Under the floor plate of a restaurant robot, two rocking wheel arms turn on one fixed cross shaft. This part holds the shaft near one end. Datum: the shaft's axis and the robot's centre plane.

- Shaft: 12 mm, 42 mm below the plate's underside. It must neither turn nor slide.
- Plate: 3 mm steel with two 6.6 mm holes, 13 mm ahead of and behind the axis, and a 4 mm hole midway, all 108.3 mm from the centre plane.
- The arm's bush flange starts 118.5 mm from the centre plane and must not rub.
- Nothing lower than 19 mm below the axis, for floor clearance.
- Loads: 240 N upward from the shaft, 160 N fore and aft. A tyre grips 90 N at most, but it runs 190 mm from the centre plane, and the two tyres pull opposite ways when the robot turns on the spot: 90 × 190 / 108.3 = 158 N.
- The part must come into line with the shaft as it is fitted, yet keep its place afterwards.
- Indoors, with wet floors. 200 a year.

The load is small; position is what counts. I mill a block of 6061, 20 mm wide, 40 long and 56 high, and bore it 12 mm for the shaft. Its outer face comes to 118.3 mm, which leaves the bush flange 0.2 mm.

Two M6 threads, 18 mm deep, take screws through the plate. The fore-and-aft load gives 160 × 42 = 6.7 N m, or about 260 N on screws 26 mm apart, which is still little for M6. Their holes have 0.6 mm of play, so they can't locate the block. A reamed hole for one 4 mm dowel does that. With a single dowel the block can still turn until its bore lines up with the shaft, and then the screws are tightened.

The block reaches 14 mm below the axis. That leaves 8 mm of metal under the bore for an M5 set screw, which locks the shaft. Small chamfers at the bore let the shaft enter.

The part in build123d (millimetres):

```python
"""Shaft hanger. The origin is on the shaft's axis, in the middle of the block's width, 108.3 mm from the robot's centre plane; x runs along the shaft, z up to the plate."""

import math
from build123d import *

CASTER_H = 89
PIVOT_Z = 47
HANGER_W = 20
PIVOT_L = 40
PIVOT_FOOT = 14
PIVOT_SCREWS = 26
PIVOT_THREAD = 18
SHAFT_D = 12
DOWEL_D, DOWEL_DRILL, DOWEL_DEPTH = 4, 3.8, 9
HANGER_DOWELS = [(0, 0)]
PITCH = {2.5: 0.45, 3: 0.5, 4: 0.7, 5: 0.8, 6: 1, 8: 1.25}
UP = (Align.CENTER, Align.CENTER, Align.MIN)
DOWN = (Align.CENTER, Align.CENTER, Align.MAX)


def tan(degrees):
    return math.tan(math.radians(degrees))


def turned_section(*points):
    """Half the section of a round piece, as (radius, height) corners."""
    with BuildSketch(Plane.XZ) as section:
        with BuildLine():
            Polyline(*points, close=True)
        make_face()
    return section.sketch


def tapped_section(d, depth):
    """Half the section of a blind tapped hole below z = 0: the thread, and the drill's run on past it."""
    core, deep = (d - PITCH[d]) / 2, depth + 3 * PITCH[d]
    return turned_section((0, 0), (d / 2, 0), (d / 2, -depth), (core, -depth), (core, -deep), (0, -deep - core / tan(59)))


def dowel_section():
    """Half the section of a blind reamed hole below z = 0; the dowel stops on the step to the drill's run."""
    r, core, deep = DOWEL_D / 2, DOWEL_DRILL / 2, DOWEL_DEPTH + 2
    return turned_section((0, 0), (r + 0.3, 0), (r, -0.3), (r, -DOWEL_DEPTH), (core, -DOWEL_DEPTH), (core, -deep), (0, -deep - core / tan(59)))


def pivot_blank(width, top, bore, dowels):
    """A block on the pivot shaft, built about its bore, with two tapped holes and its dowels' holes in its top."""
    with BuildPart() as block:
        with Locations((0, 0, -PIVOT_FOOT)):
            Box(width, PIVOT_L, top + PIVOT_FOOT, align=UP)
        with Locations(Plane.YZ.offset(width / 2), -Plane.YZ.offset(-width / 2)):
            CounterSinkHole(bore / 2, bore / 2 + 0.5, width / 2, counter_sink_angle=90)
        for y in (-PIVOT_SCREWS / 2, PIVOT_SCREWS / 2):
            revolve(Pos(0, y, top) * tapped_section(6, PIVOT_THREAD), Axis((0, y, 0), (0, 0, 1)), mode=Mode.SUBTRACT)
        for x, y in dowels:
            revolve(Pos(x, y, top) * dowel_section(), Axis((x, y, 0), (0, 0, 1)), mode=Mode.SUBTRACT)
    return block.part


with BuildPart() as hanger:
    add(pivot_blank(HANGER_W, CASTER_H - PIVOT_Z, SHAFT_D, HANGER_DOWELS))
    Cylinder(2.5, PIVOT_FOOT, align=DOWN, mode=Mode.SUBTRACT)  # M5, for the set screw

result = hanger.part
```
